One nut holds a worm wheel, a stop ring and a bearing on a fixed stainless spindle. A housing turns closely round it.

Heights are from the stop ring's upper face, on which the nut bears:
- Spindle thread M52 x 1.5, available up to 7.2 mm.
- A ball bearing rests on the nut at 8 mm. Only its inner ring, 54.9 mm across at the shoulder, may be touched, because the rest turns.
- The housing's bore is 69 mm up to 3 mm, and narrows to 65 mm at 8 mm.
- Tightening is from above, down the spindle, with 120 N m. That gives 17 kN of clamp.
- It runs in grease. 1,200 are needed yearly.

A stainless nut on a stainless spindle is apt to seize at 120 N m, so this one is C45, turned, milled and blackened. Grease and the closed chamber do the rest against rust.

There is no room for spanner flats outside, so the nut is round, 62 mm across, and clears the housing by about 2 mm. Four flutes of 6.35 mm, open toward the top, take a socket with pins. At 120 N m each pin pushes with 120/(4 x 0.031) = 970 N. The flutes stop 3.3 mm above the lower face, which leaves a full ring to bear on the stop ring. They also leave 1.8 mm of metal to the thread.

On top stands a land 54.8 mm across and 0.7 mm high. It carries the bearing's inner ring and keeps the rest of the nut away from the turning parts.

The part in build123d (millimetres):

```python
"""Spindle nut. The stop ring's upper face, on which it bears, lies at z = 37."""

from build123d import *

NUT_Z = 37
GUIDE_Z = 45
NUT_THREAD = 52
NUT_R, NUT_FLUTES, NUT_FLUTE_D, NUT_FLUTE_Z = 31, 4, 6.35, 40.3  # flutes for a pin socket
NUT_OUTSIDE = [(27.4, GUIDE_Z), (27.4, GUIDE_Z - 0.7), (NUT_R - 0.5, GUIDE_Z - 0.7), (NUT_R, GUIDE_Z - 1.2), (NUT_R, NUT_Z)]  # its land bears the guide bearing's inner ring


def outline(points, plane):
    """A sketch through the corners; a third number rounds that corner."""
    points = [p for p, q in zip(points, [*points[1:], points[0]]) if p[:2] != q[:2]]
    with BuildSketch(plane) as sketch:
        Polygon(*[p[:2] for p in points], align=None)
        for p in points:
            if len(p) > 2:
                fillet(sketch.vertices().sort_by_distance((p[0], p[1], 0))[0], p[2])
    return sketch.sketch


def half_section(points, about=Plane.XY):
    """The half section through (radius, height) corners, to revolve about a plane's normal."""
    return outline(points, Plane(about.origin, x_dir=about.x_dir, z_dir=-about.y_dir))


with BuildPart() as nut:
    revolve(half_section([*NUT_OUTSIDE, (NUT_THREAD / 2, NUT_Z), (NUT_THREAD / 2, GUIDE_Z)]), Axis.Z)
    with BuildSketch(Plane.XY.offset(NUT_FLUTE_Z)):
        with PolarLocations(NUT_R, NUT_FLUTES):
            Circle(NUT_FLUTE_D / 2)
    extrude(amount=GUIDE_Z - NUT_FLUTE_Z, mode=Mode.SUBTRACT)

result = nut.part
```
